Please design the lower housing of a 6.7 kg robotic mower, 20,000 a year. It's hosed down; electronics inside stay dry. Datum (x,y,z) in mm: drive axle x 0, ground z 0, nose −x.

- Cover screws, z 128: (−108,±35), (−48,±104), (48,±104), (135,±104), (203,±92), (266,±32). Its 3 mm foam seal lies on your rim, pressed to 2.1 mm.
- Frame, lifted with 70 N at x 290: (−74,±110,162), (105,±110,174), (222,±99,170).
- Skirt: (166,±112,126), (271,±65,126).
- Wheel motors: 40.5 mm spigots at (0,±106,89), screws 46 mm square.
- Cutter at x 155: guard 182 mm across, rising to z 68. Four guide screws (45°), radius 63, z 92. Its boot seals on a 110 mm circle, z 90.
- Battery 20x95x72 mm at x 41, from below; plug at y 19, its socket screwed down at (41,5,141) and (41,33,141); hatch screws (31,±60), (51,±60).
- Circuit board 68x150 mm at (−57,0,68), six screws at x −86 and −28, y 0 and ±70.
- Rocker 19.2x13 mm at (40,78.5), belly.
- Caster: 8 mm stem, 10 mm bushes, x 291, their flanges seated at z 76 and 121.5; lift sensor screws (284,±12,137.5).
- Nose: 7.2 mm posts at (−97,±112), z 66 and 106.

Motors and main board sit in this bowl, so its wall must have few ways in for water. I mould it open side up in PP-GF30, which is stiff, cheap and hardly swells when wet. The wall is 3.5 mm.

The floor lies at z 56 under board and motors, and steps up to z 70 behind x 63, which clears the cutter guard at z 68. The battery gets a bay with 2.8 mm walls, open below; only its plug passes through the roof. A round well, 106 mm in bore, rises to z 90 as the seat of the boot.

Cover, skirt and frame screws stand on posts outside the rim, so none pierces the seal. The caster's two bush seats are reamed in one pass, which keeps them in line. The nose posts run in open slots in 3.2 mm ears, short enough for the nose to tilt without jamming.

CAD program (CadQuery, mm):

```python
"""Tub."""

import math
import cadquery as cq

WALL = 3
DRAFT = 1.5
CORE_DRAFT = 0.6
TIGHT_FILLET = 1.2
ROOT = 0.8
BIG_PILOT = 2.8
BIG_CLEAR = 4.1
BIG_BOSS = 7.6
SMALL_PILOT = 2.3
SMALL_BOSS = 6.4
MAGNET_H = 3
UP = (0, 0, 1)
DOWN = (0, 0, -1)
SIDES = (1, -1)
AXLE_Z = 89
BLADE_X = 155  # dial and blade spindle
CASTER_X = 291
CASTER_DROP = 6
FRAME_POSTS = [(-74, 110, 162), (105, 110, 174), (222, 99, 170)]  # x, y, z where frame and chassis meet
NOSE_POSTS = [(112, 66), (112, 106)]
NOSE_SLOT = 7.8
GUARD_EAR_X = -97.3
SKIRT_FIXINGS = [(166, 112), (271, 65)]
TUB_PLAN, TUB_CORNER, TUB_WALL, EAR_T = [(-100, 96), (175, 96), (258, 58)], 24, 3.5, 3.2
RIM_Z, EAR_Z, FLOOR_Z, CUTTER_FLOOR_Z, STEP_X, KEEL_Z = 126, 121.5, 56, 70, 63, 46
KEEL_Y, KEEL_X, GATE_AT = (10, 30, 50, 70), (-91, 16), (-8, 0)
COVER_FIXINGS = [(-108, 35), (-48, 104), (48, 104), (135, 104), (203, 92), (266, 32)]
GASKET_H = 3
GASKET_SQUEEZE = 0.9
FLANGE_Z = RIM_Z + GASKET_H - GASKET_SQUEEZE
SWITCH_AT = (40, 78.5)
SWITCH_HOLE = (19.2, 13)
CLIP_X, CLIP_Y, CLIP_Z, CLIP_SLOT = (41, 140), -82, (110, 124), 3.4  # ribs whose slots pinch the long leads
PACK_X = 41
PACK = (20, 95, 72)
PACK_Z = 59
BATTERY_BAY = (20.5, 95.4)
BAY_WALL = 2.8
PACK_PLUG_Y = 19
PACK_SOCKET = (10, 18, 12.5)
PACK_SOCKET_EAR = (14, 2.5)
HATCH_FIXINGS = [(31, 60), (51, 60)]
PAD_Y = 106
PAD_BORE = 41
PAD_D = 49.4
MOUNT_PITCH = 46
GEAR_D = 36
WELL_R = 53
WELL_T = 3.6
WELL_Z = 90
GUIDE_FIXING_R = 63
BEAD_D = 3
BEAD_SQUEEZE = 0.8
GUIDE_FLANGE_Z = WELL_Z + BEAD_D - BEAD_SQUEEZE
FORK_TOP = 73
TOWER_Z, BUSH = 76, (8, 10, 10, 15, 1)  # bore, outside, length, flange, its thickness
STEM_GROOVE_Z = EAR_Z + BUSH[4] + CASTER_DROP - FORK_TOP
STEM_TOP = STEM_GROOVE_Z + 3
MAIN_AT = (-57, 0, 68)
MAIN_HOLES = [(-29, 70), (29, 70), (-29, 0), (29, 0)]
HALL_HOLE_Y = 12
HALL_SENSOR_X = 7


def sin(degrees):
    return math.sin(math.radians(degrees))


def cos(degrees):
    return math.cos(math.radians(degrees))


def tan(degrees):
    return math.tan(math.radians(degrees))


def both(points, across=1):
    """The points, and their mirror images on the other side of the mower."""
    return list(points) + [tuple(-v if k == across else v for k, v in enumerate(p)) for p in reversed(points) if p[across]]


def outline(points, radius=0, inset=0):
    """A polygon with round corners, moved inward by inset."""
    corners = [cq.Vector(*p) for p in points]
    turn = math.copysign(1, sum(a.cross(b).z for a, b in zip(corners, corners[1:] + corners[:1])))
    marks = []
    for before, corner, after in zip(corners[-1:] + corners, corners, corners[1:] + corners[:1]):
        a, b = (corner - before).normalized(), (after - corner).normalized()
        p = corner + cq.Vector(-a.y - b.y, a.x + b.x) * (turn * inset / (1 + a.dot(b)))
        r = max(radius - inset, 0.5) if radius else 0
        half = math.acos(min(a.dot(b), 1)) / 2
        marks.append((p - a * (r * math.tan(half)), p + (b - a).normalized() * (r * (1 / math.cos(half) - 1)), p + b * (r * math.tan(half))))
    edges = []
    for mark, following in zip(marks, marks[1:] + marks[:1]):
        if radius:
            edges.append(cq.Edge.makeThreePointArc(*mark))
        edges.append(cq.Edge.makeLine(mark[2], following[0]))
    return cq.Wire.assembleEdges(edges)


def prism(points, start, end, radius=0, inset=0, draft=DRAFT, plane="XY"):
    """An outline drawn at start and extruded to end, narrowing by the draft on the way."""
    ends = ((start, inset), (end, inset + abs(end - start) * tan(draft)))
    base = cq.Location(cq.Plane.named(plane))
    return cq.Solid.makeLoft([outline(points, radius, by).moved(base * cq.Location((0, 0, at))) for at, by in ends], True)


def rectangle(x0, x1, y0, y1):
    return [(x0, y0), (x1, y0), (x1, y1), (x0, y1)]


def peg(at, d, length, way=UP, draft=0):
    """A round boss or hole that has diameter d where it begins and widens by the draft along its way."""
    at, way = cq.Vector(at), cq.Vector(way)
    if draft:
        return cq.Solid.makeCone(d / 2, d / 2 + length * tan(draft), length, at, way)
    return cq.Solid.makeCylinder(d / 2, length, at, way)


def pilot(at, d, depth, way=UP):
    """The cored hole for a screw that forms its own thread."""
    return peg(cq.Vector(at) - cq.Vector(way), d + 0.1, depth + 1, way, -CORE_DRAFT)


def one(shape):
    """The body that a chain of cuts leaves."""
    return max(shape.Solids(), key=lambda s: s.Volume())


def rounded(solid, radius, where):
    """The solid with a blend on each edge whose middle passes the test."""
    return one(solid.fillet(radius, [e for e in solid.Edges() if where(e.positionAt(0.5))]))


def sharp_edges(shape, where, sign):
    """The edges whose middle passes the test, and where the surface folds outward (1) or inward (-1) by 30 degrees or more."""
    sides = {}
    for face in shape.Faces():
        for edge in face.Edges():
            middle = edge.positionAt(0.5)
            if where(middle):
                key = tuple(round(v, 5) for v in middle.toTuple())
                sides.setdefault(key, []).append((edge, face, face.normalAt(middle)))
    edges = []
    for side in sides.values():
        edge, face, normal = side[0]
        other = side[-1][2]
        across = other - normal * normal.dot(other)
        if across.Length > sin(30):
            # the first face lies behind an outward fold and ahead of an inward one
            middle, step = edge.positionAt(0.5), across * 0.01
            ahead = cq.Vertex.makeVertex(*(middle + step).toTuple()).distance(face)
            behind = cq.Vertex.makeVertex(*(middle - step).toTuple()).distance(face)
            if sign * (ahead - behind) > 0:
                edges.append(edge)
    return edges


def inside_corners(shape, where=lambda p: True):
    return sharp_edges(shape, where, -1)


def eased(solid, radius, where=lambda p: True):
    """The solid with its outside corners rounded; taken from a piece, it leaves blends in the inside corners."""
    return one(solid.fillet(radius, sharp_edges(solid, where, 1)))


def circle_of(radius, count, first=0, x=0):
    return [(x + radius * cos(first + 360 / count * k), radius * sin(first + 360 / count * k)) for k in range(count)]


def centred(size, x=0):
    return rectangle(x - size[0] / 2, x + size[0] / 2, -size[1] / 2, size[1] / 2)


def tub_body(depth=0):
    body = prism(both(TUB_PLAN), RIM_Z + depth, FLOOR_Z + depth, TUB_CORNER, depth - depth * tan(DRAFT))
    body = rounded(body, 6 - depth, lambda p: p.z < FLOOR_Z + depth + 0.1)
    step = prism(rectangle(STEP_X - depth, 300, -130, 130), 40, CUTTER_FLOOR_Z + depth)
    step = rounded(step, TUB_WALL / 2 + depth, lambda p: p.x < STEP_X + 2 and p.z > CUTTER_FLOOR_Z - 1)
    return one(body.cut(step).clean())


def battery_bay(depth=0):
    """The battery's room, open below; with depth, so far into its walls."""
    roof = PACK_Z + PACK[2] + depth
    bay = prism(centred(BATTERY_BAY, PACK_X), roof, FLOOR_Z + (1 if depth > 2 else -1), 3, -depth, -0.7)
    return rounded(bay, BAY_WALL / 2 + depth, lambda p: p.z > roof - 0.1)


def web(x, y, z0, z1, width, draft=1):
    """A rib from a point outside the tub to the nearest place in its wall."""
    start, nearest = cq.Vector(x, y), []
    # the line through the centres of the round corners runs parallel to the wall
    for edge in outline(both(TUB_PLAN), inset=TUB_CORNER).Edges():
        a, along = edge.startPoint(), edge.endPoint() - edge.startPoint()
        share = min(max((start - a).dot(along) / along.dot(along), 0), 1)
        nearest.append(a + along * share - start)
    way = min(nearest, key=lambda v: v.Length)
    reach, turn = way.Length - (TUB_CORNER - TUB_WALL + 1), math.degrees(math.atan2(way.y, way.x))
    rib = prism(rectangle(-1.5, reach, -width / 2, width / 2), z1, z0, draft=draft)
    return rib.moved(cq.Location((x, y, 0), (0, 0, 1), turn))


def post(x, y, d, z0, z1):
    """A round post outside the tub, thickest at the parting."""
    profile = [(0, z0), *[(d / 2 - abs(z - EAR_Z) * tan(0.7), z) for z in (z0, EAR_Z, z1)], (0, z1)]
    return cq.Workplane("XZ", origin=(x, y, 0)).polyline(profile).close().revolve(360, (0, 0, 0), (0, 1, 0)).val()


def pad_bore(side):
    return peg((0, side * 120, AXLE_Z), PAD_BORE + 0.2, 32, (0, -side, 0), -CORE_DRAFT)


def ear_slot(y, z):
    """Open toward the flank, for a post of the nose; so short a guide lets the nose tilt without jamming."""
    ends = sorted((y - math.copysign(NOSE_SLOT / 2 + 0.15, y), y * 1.2))
    return prism(rectangle(*ends, z - NOSE_SLOT / 2, z + NOSE_SLOT / 2), GUARD_EAR_X - 1, GUARD_EAR_X + 5, NOSE_SLOT / 2 - 0.1, draft=0, plane="YZ")


def socket_fixings():
    return [(PACK_X, PACK_PLUG_Y + side * PACK_SOCKET_EAR[0], PACK_Z + PACK[2] + PACK_SOCKET[2] - PACK_SOCKET_EAR[1]) for side in (1, -1)]


def mount_fixings():
    return [(a * MOUNT_PITCH / 2, b * MOUNT_PITCH / 2) for a in (1, -1) for b in (1, -1)]


def main_fixings():
    return [(MAIN_AT[0] + x, y) for x, y in both(MAIN_HOLES)]


LIFT_SENSOR_X, LIFT_SENSOR_Z = CASTER_X - HALL_SENSOR_X, FORK_TOP + STEM_TOP + MAGNET_H + 3

half, floor, high_floor = TUB_PLAN[0][1], FLOOR_Z + TUB_WALL, CUTTER_FLOOR_Z + TUB_WALL
guide, tail = circle_of(GUIDE_FIXING_R, 4, 45, BLADE_X), TUB_PLAN[2][0]

# outside: motor pads, keel, the caster's arm
tub = tub_body().fuse(*[peg((0, side * PAD_Y, AXLE_Z), PAD_D, 14, (0, -side, 0), 1) for side in SIDES]).clean()
tub = tub.fillet(TUB_WALL / 2, inside_corners(tub)).clean()
outside = [peg((x, side * PAD_Y, AXLE_Z + z), BIG_BOSS, 14, (0, -side, 0), 1) for x, z in mount_fixings() for side in SIDES]
outside += [prism(rectangle(*KEEL_X, side * y - 1.3, side * y + 1.3), FLOOR_Z + 1, KEEL_Z) for y in KEEL_Y for side in SIDES]
outside += [prism(rectangle(tail - 6, CASTER_X, side * 6.5 - 1.5, side * 6.5 + 1.5), EAR_Z - 1, TOWER_Z + 6, draft=0.6) for side in SIDES]
outside += [peg((*GATE_AT, KEEL_Z), 4.4, FLOOR_Z - KEEL_Z + 1, UP, 1), prism(rectangle(tail - 6, CASTER_X + 11, -19, 19), EAR_Z, EAR_Z - 3.5, 4)]
tub = tub.fuse(*outside).clean()
tub = tub.fillet(ROOT, inside_corners(tub)).clean()
tub = tub.cut(eased(tub_body(TUB_WALL), TUB_WALL / 2, lambda p: p.z < high_floor + 0.1)).clean()

# inside: battery bay, the cutter's well with its ribs, bosses for guide, hatch and main board
rib = prism(rectangle(WELL_R, 86, -1.2, 1.2), high_floor - 1, WELL_Z - 5, draft=1)
well = [rib.moved(cq.Location((BLADE_X, 0, 0), (0, 0, 1), a)) for a in range(0, 360, 45)]
well += [peg((0, 0, WELL_Z), 2 * (WELL_R + WELL_T), WELL_Z - high_floor + 1, DOWN, DRAFT).moved(cq.Location((BLADE_X, 0, 0), (0, 0, 1), 22.5))]
tub = tub.fuse(battery_bay(BAY_WALL), *well).clean()
tub = tub.fillet(TIGHT_FILLET, inside_corners(tub)).clean()
inside = [peg((x, y, FLOOR_Z + 14), BIG_BOSS, 14 - TUB_WALL + 1, DOWN, 1) for x, y in both(HATCH_FIXINGS)]
inside += [peg((x, y, MAIN_AT[2]), SMALL_BOSS, MAIN_AT[2] - floor + 1, DOWN, 1) for x, y in main_fixings()]
inside += [prism(rectangle(x - 1.2, x + 1.2, -half + 4, half - 4), floor - 1, AXLE_Z - GEAR_D / 2 - 3, draft=1) for x in (-12, 12)]
inside += [peg(p, SMALL_BOSS, PACK_SOCKET[2] - PACK_SOCKET_EAR[1] - 2, DOWN, 1) for p in socket_fixings()]
half_wall = tub_body(TUB_WALL / 2)
inside += [one(prism(rectangle(x - 1, x + 1, 3.2 - half, CLIP_Y + 6), CLIP_Z[1], FLOOR_Z, draft=-0.5).intersect(half_wall).clean()) for x in CLIP_X]
tub = tub.fuse(*inside).clean()
tub = tub.fillet(ROOT, inside_corners(tub)).clean()
tub = tub.fuse(*[peg((x, y, GUIDE_FLANGE_Z), BIG_BOSS, GUIDE_FLANGE_Z - high_floor + 1, DOWN, 1) for x, y in guide]).clean()

# outside again: ears for the nose, guards beside the cutter, bosses for cover and skirt, towers for caster and frame
ear = rectangle(GUARD_EAR_X - 0.4, GUARD_EAR_X + EAR_T + 0.4, FLOOR_Z + 1.5, EAR_Z - 2)
tub = tub.fuse(*[one(prism(ear, -side * 74, -side * 118, draft=CORE_DRAFT, plane="XZ").cut(half_wall).clean()) for side in SIDES]).clean()
tub = tub.fillet(ROOT, inside_corners(tub, lambda p: GUARD_EAR_X + 1 < p.x < 0 and CUTTER_FLOOR_Z < p.z < EAR_Z - 10)).clean()
tub = tub.fuse(*[prism(rectangle(STEP_X + 4, 166, side * (half - 4.6), side * (half - 1.6)), CUTTER_FLOOR_Z + 1, KEEL_Z, draft=0.7) for side in SIDES]).clean()
tub = tub.fillet(TUB_WALL / 2, inside_corners(tub, lambda p: p.x > STEP_X and p.z < CUTTER_FLOOR_Z + 0.1 and abs(p.y) < half - 4)).clean()
outside = [peg((CASTER_X, 0, TOWER_Z), 15.5, EAR_Z - TOWER_Z, UP, 0.6)]
for x, y in both(COVER_FIXINGS):
    outside += [post(x, y, BIG_BOSS, EAR_Z - 10, FLANGE_Z), web(x, y, EAR_Z - 9.5, EAR_Z, 3)]
for x, y in both(SKIRT_FIXINGS):
    outside += [post(x, y, BIG_BOSS, EAR_Z - 10, RIM_Z), web(x, y, EAR_Z - 9.5, EAR_Z, 3), web(x, y, EAR_Z - 3, EAR_Z, 12)]
for x, y, z in both(FRAME_POSTS):
    outside += [post(x, y, 13.6, EAR_Z - 10, z), web(x, y, EAR_Z - 3.5, EAR_Z, 12.6), web(x, y, EAR_Z - 9.5, EAR_Z, 3.2)]
outside += [peg((LIFT_SENSOR_X, y, LIFT_SENSOR_Z), SMALL_BOSS, LIFT_SENSOR_Z - EAR_Z + 1, DOWN, 0.7) for y in (HALL_HOLE_Y, -HALL_HOLE_Y)]
tub = tub.fuse(*outside).clean()

holes = [battery_bay(), peg((BLADE_X, 0, WELL_Z + 1), 2 * WELL_R, 24, DOWN, DRAFT), pad_bore(1), pad_bore(-1)]
holes += [pilot((x, side * PAD_Y, AXLE_Z + z), BIG_PILOT, 10.5, (0, -side, 0)) for x, z in mount_fixings() for side in (1, -1)]
holes += [ear_slot(y, z) for y, z in both(NOSE_POSTS, 0)]
holes += [pilot((x, y, FLANGE_Z), BIG_PILOT, 15, DOWN) for x, y in both(COVER_FIXINGS)]
holes += [pilot((x, y, RIM_Z), BIG_PILOT, 12, DOWN) for x, y in both(SKIRT_FIXINGS)]
for x, y, z in both(FRAME_POSTS):
    holes += [peg((x, y, z - WALL), 7.8, z - EAR_Z + 12, DOWN, 0.8), peg((x, y, z + 1), BIG_CLEAR, 5, DOWN)]
holes += [peg((CASTER_X, 0, TOWER_Z - 1), BUSH[1], EAR_Z - TOWER_Z + 2)]
holes += [pilot((LIFT_SENSOR_X, y, LIFT_SENSOR_Z), SMALL_PILOT, 16, DOWN) for y in (HALL_HOLE_Y, -HALL_HOLE_Y)]
holes += [pilot((x, y, GUIDE_FLANGE_Z), BIG_PILOT, 18, DOWN) for x, y in guide]
holes += [pilot((x, y, FLOOR_Z), BIG_PILOT, 11.5) for x, y in both(HATCH_FIXINGS)]
holes += [pilot((x, y, MAIN_AT[2]), SMALL_PILOT, 9, DOWN) for x, y in main_fixings()]
holes += [pilot(p, SMALL_PILOT, 8.2, DOWN) for p in socket_fixings()]
holes += [prism(centred(PACK_SOCKET[:2]), -1, BAY_WALL + 1, 1, -0.3, 0).moved(cq.Location((PACK_X, PACK_PLUG_Y, PACK_Z + PACK[2])))]
holes += [prism(centred(SWITCH_HOLE), -1, TUB_WALL + 1, draft=-0.5).moved(cq.Location((*SWITCH_AT, FLOOR_Z)))]
holes += [prism(rectangle(x - 3, x + 3, CLIP_Y - CLIP_SLOT / 2, CLIP_Y + CLIP_SLOT / 2), CLIP_Z[0], CLIP_Z[1] + 1, draft=-0.3) for x in CLIP_X]
tub = tub.cut(*holes).clean()

result = cq.Workplane(obj=one(tub))
```
